The spindle slide of our mill needs a flag to trip its upper home switch. It mounts on the front face of the slide's plate, on two M3 threads 10 mm apart, one above the other. Take the point midway between them as datum. The plate is 7.9 mm thick, and its edge is 6.5 mm outboard of the datum.

The switch is fixed, and its face looks outboard, 17 mm outboard of the datum. Its 12 mm sensing spot is centred 27.5 mm behind the plate's front face. It senses steel at up to 5 mm; leave 2 mm. The flag must pass outside the switch as the slide rises, and trip it with an edge 46 mm above the datum. Dusty, no load, 120 a year.

The flag has to leave the front of the plate, go round its edge and come up outside the switch. One bend does that. A 20 mm wide foot lies on the plate's front face, and the vane turns back from it at a right angle, with its inner face 19 mm outboard of the screws. That leaves the 2 mm of air.

The vane runs back past the plate's edge and then rises as a 20 mm wide strip, from about 17 to 37 mm behind the plate's front face. It covers the 12 mm spot with at least 3.5 mm to spare on each side. Its top is 46 mm above the datum. The material is 3 mm DC01, since the switch wants steel and the tall strip should stay straight when knocked. It is laser-cut, bent, tumbled and powder coated.

The model, in FreeCAD:

```python
"""Z flag.

The origin is level with the brief's datum, where the planes of the foot's front and the vane's outer face meet.
X points down, Y to the rear and Z inboard; the datum, on the plate's front face, is at (0, 3.04, 22.04).
"""

import math
import FreeCAD as App
import Part
from FreeCAD import Vector

BRACKET_T = 3.04
CLEAR = {3: 3.4, 4: 4.5, 5: 5.5, 6: 6.6, 8: 9}
CARRIAGE_W = 138
SWITCH = (48, 20, 10)
SWITCH_GAP = 2
Z_VANE = (20, 40, 46)
Z_FLAG_Y, Z_FLAG_SCREW_Y, Z_FLAG_PITCH = CARRIAGE_W / 2 + SWITCH[2] + SWITCH_GAP + BRACKET_T, 62, 10


def outline(corners):
    """A face from corners (x, y) or (x, y, radius), counter-clockwise."""
    points = [Vector(c[0], c[1], 0) for c in corners]
    bends = []
    for i, (x, y, *radius) in enumerate(corners):
        p = points[i]
        if not radius:
            bends.append((p,))
            continue
        r = radius[0]
        u = (points[i - 1] - p).normalize()
        v = (points[(i + 1) % len(points)] - p).normalize()
        half = u.getAngle(v) / 2
        start, end = p + u * (r / math.tan(half)), p + v * (r / math.tan(half))
        middle = p + (u + v).normalize() * (r / math.sin(half) - r)
        bends.append((start, middle, end))
    edges = []
    for i, bend in enumerate(bends):
        edges.append(Part.LineSegment(bends[i - 1][-1], bend[0]).toShape())
        if len(bend) == 3:
            edges.append(Part.Arc(*bend).toShape())
    return Part.Face(Part.Wire(edges))


Z_FLAG_SCREWS = [(x, Z_FLAG_Y - Z_FLAG_SCREW_Y) for x in (-Z_FLAG_PITCH / 2, Z_FLAG_PITCH / 2)]
base = [(10, Z_VANE[0], 2), (-10, Z_VANE[1], 2), (-Z_VANE[2], Z_VANE[1], 2), (-Z_VANE[2], Z_VANE[0], 2), (-10, Z_VANE[0], 2)]

t, (x0, x1, height) = BRACKET_T, (-10, 10, 28)
section = outline([(0, 0, 2 * t), (4 * t, 0), (4 * t, t), (t, t, t), (t, height), (0, height)])
# the section's x runs along Y and its y along Z
section.Placement = App.Placement(Vector(x0, 0, 0), App.Rotation(Vector(1, 1, 1), 120))
flange = section.extrude(Vector(x1 - x0, 0, 0))
vane = outline([(x0, 2 * t), (x1, 2 * t), *base]).extrude(Vector(0, 0, t))
piece = flange.fuse(vane).removeSplitter()

for x, z in Z_FLAG_SCREWS:
    piece = piece.cut(Part.makeCylinder(CLEAR[3] / 2, t, Vector(x, 0, z), Vector(0, 1, 0)))

result = piece
Part.show(result)
```
